Two upright rods, each 20 mm in diameter, run from a press's pedal and latch along the outside of a 55 mm thick steel side plate, and two supports, one low and one high, guide them and carry their return springs. Measured from the plate, the upper support has the latch's rod at 75 mm and the pedal's rod at 125 mm, 100 mm farther back, while the lower one has only the pedal's rod, at 75 mm. Round each rod at 75 mm stands a spring, 30 mm outside and 22 mm inside, which pushes down with up to 510 N; the rods travel up to 50 mm and sway by about 0.6 mm, dust and oil settle on everything, and the 40 presses built each year take 80 supports.

Both places can share one part if it has both holes, and at the lower place the outer hole stays empty. Steel angle of 150 x 75 x 12 mm already has the right shape, so the bracket is sawn from it, 210 mm long, drilled in a jig and painted.

The outer hole's centre is at 125 mm, and 150 mm leaves 14 mm of steel beyond the hole. Load doesn't decide the thickness: 510 N at 63 mm from the leg's root gives about 6 MPa.

The holes are 21.5 mm. That leaves the rods 0.75 mm all round for their sway, and is still less than the spring's bore, so the spring stands on a full ring of steel.

The short leg points up, with two M12 bolts 45 mm above the heel. The spring tips the bracket about that heel, and the bolts hold it with 510 x 75 / 45 = 850 N between them.

The model, in build123d:

```python
"""Rod bracket."""

from build123d import *

SIDES = (-1, 1)
CLEAR = {3: 3.4, 4: 4.5, 5: 5.5, 6: 6.6, 8: 9, 10: 11, 12: 13.5, 16: 17.5, 20: 22, 24: 26}
PLATE_IN = 305
PLATE_T = 55
PLATE_OUT = PLATE_IN + PLATE_T
BOSS_L = 65
LEVER_X = PLATE_OUT + BOSS_L
LEVER_T = 20
LEVER_MID = LEVER_X + LEVER_T / 2
ROD_Y = 460
ROD_D = 20
SPRING_ROD_Y = 360
HOOK_MID = 485
BRACKET = (150, 210, 75)
BRACKET_T = 12
BRACKET_BOLT = (85, 45)
GUIDE_D, GUIDE_PITCH = ROD_D + 1.5, ROD_Y - SPRING_ROD_Y
CUT = Mode.SUBTRACT
UP = (0, 0, 1)
RIGHT = (1, 0, 0)
FRONT = (0, -1, 0)


def at(x, y, z, way=UP):
    """A place whose z axis points that way; across the press, its x is the product's y, or minus y if it points left, and its y is up."""
    return Plane((x, y, z), x_dir=(0, way[0], 0) if way[0] else (-way[1] or 1, 0, 0), z_dir=way).location


def outline(points):
    """A polygon; a third number rounds that corner."""
    with BuildSketch(mode=Mode.PRIVATE) as sketch:
        with BuildLine():
            Polyline(*[p[:2] for p in points], close=True)
        make_face()
        for u, v, r in (p for p in points if len(p) > 2):
            fillet(sketch.vertices().sort_by_distance((u, v, 0))[0], r)
    return sketch.sketch


def slab(sketch, z0, z1, place=Location(), mode=Mode.ADD):
    """A sketch or polygon, extruded from z0 to z1 of a place."""
    face = place * Pos(0, 0, z0) * (outline(sketch) if isinstance(sketch, list) else sketch)
    extrude(face, amount=z1 - z0, dir=place.z_axis.direction, mode=mode)


def drill(places, d, depth):
    with Locations(*places):
        Cylinder(d / 2, depth, align=(Align.CENTER, Align.CENTER, Align.MAX), mode=CUT)


reach, long, high = BRACKET
with BuildPart() as bracket:
    slab([(0, 0), (reach, 0), (reach, BRACKET_T), (BRACKET_T, BRACKET_T), (BRACKET_T, high), (0, high)], -long / 2, long / 2, at(0, 0, 0, FRONT))
    drill([Pos(x - PLATE_OUT, s * GUIDE_PITCH / 2, BRACKET_T) for s, x in zip(SIDES, (LEVER_MID, HOOK_MID))], GUIDE_D, BRACKET_T)
    drill([at(BRACKET_T, s * BRACKET_BOLT[0], BRACKET_BOLT[1], RIGHT) for s in SIDES], CLEAR[12], BRACKET_T)

result = bracket.part
```
